- Transmits a thumb's push down the rotor axis to spread between two pawl teeth and swing the pawls clear.
- Datum: lower end of the guide, z = 0, plunger at rest.
- Guide: 8 mm bore from z = 0 to z = 29. Below it, a 12 mm passage down to z = −9, then open room.
- Button above: lower face at z = 53, with an 8 mm blind bore 18 mm deep. An M3 set screw enters from the side at z = 68.
- Stroke 12 mm. At rest the tip must stay above z = −13; pressed, it must reach z = −24.
- A spring lifts button and plunger with 9.5 N at rest and 30 N pressed. The plunger must stop this upward travel.
- The pawl teeth are hard steel and rub on the tip at every release.
- Autoclaved at 121 °C; 1,500 a year.

Only the tip wears, but the whole rod must slide and resist rust. I turn it from 420 stainless, harden it throughout to 50 HRC with a low temper, and grind the rod. Hardening the point alone would not do: soft 420 has much of its chromium tied up in carbides, and the rod would rust in the autoclave.

The rod is 7.95 mm, 0.05 mm under its guide, and 71 mm long, so it reaches the end of the button's bore. A groove 3.2 mm wide, turned down to 6.4 mm, takes the set screw's tip at z = 68. The screw then holds by shape as well as by friction.

Under the guide sits a collar, 11 mm across and 4 mm high. It passes the 12 mm passage and meets the guide's end, which stops the spring. Below it the point narrows from 11 mm to 2 mm over 8 mm. The tip thus rests at z = −12 and reaches −24, and the teeth are spread gradually as the cone enters.

The part in CadQuery (millimetres):

```python
"""Plunger."""

import cadquery as cq

PIN_Z = 62
YOKE_T = 22
BASE_T = 3
HANDLE_Z = PIN_Z + YOKE_T / 2 - BASE_T
SPIGOT_L = 25
WELL_Z = 16
ROD_D = 8
EDGE = 0.5
STROKE = 12
BUTTON_Z = HANDLE_Z + WELL_Z + STROKE
RING_Z = 15
ROD_DEPTH, ROD_PLAY, NOTCH_D, NOTCH_W = 18, 0.05, 6.4, 3.2
COLLAR_D, COLLAR_H, POINT_D, POINT_H = 11, 4, 2, 8
PLUNGER_Z = HANDLE_Z - SPIGOT_L
ROD_L = BUTTON_Z + ROD_DEPTH - PLUNGER_Z
NOTCH_Z = BUTTON_Z + RING_Z - PLUNGER_Z
PLUNGER_OUT = [(POINT_D / 2, -COLLAR_H - POINT_H), (COLLAR_D / 2, -COLLAR_H), (COLLAR_D / 2, 0), ((ROD_D - ROD_PLAY) / 2, 0),
               ((ROD_D - ROD_PLAY) / 2, ROD_L - EDGE), ((ROD_D - ROD_PLAY) / 2 - EDGE, ROD_L)]


def turned(outside, inside=None):
    """A body of revolution about Z; solid to the axis unless it has an inside."""
    points = [*outside, *(inside or [(0, outside[-1][1]), (0, outside[0][1])])]
    return cq.Workplane("XZ").polyline(points).close().revolve(360, (0, 0, 0), (0, 1, 0))


notch = (
    cq.Workplane("XZ")
    .moveTo(ROD_D / 2, NOTCH_Z)
    .rect(ROD_D - NOTCH_D, NOTCH_W)
    .revolve(360, (0, 0, 0), (0, 1, 0))
)
plunger = turned(PLUNGER_OUT).cut(notch)

result = plunger
```
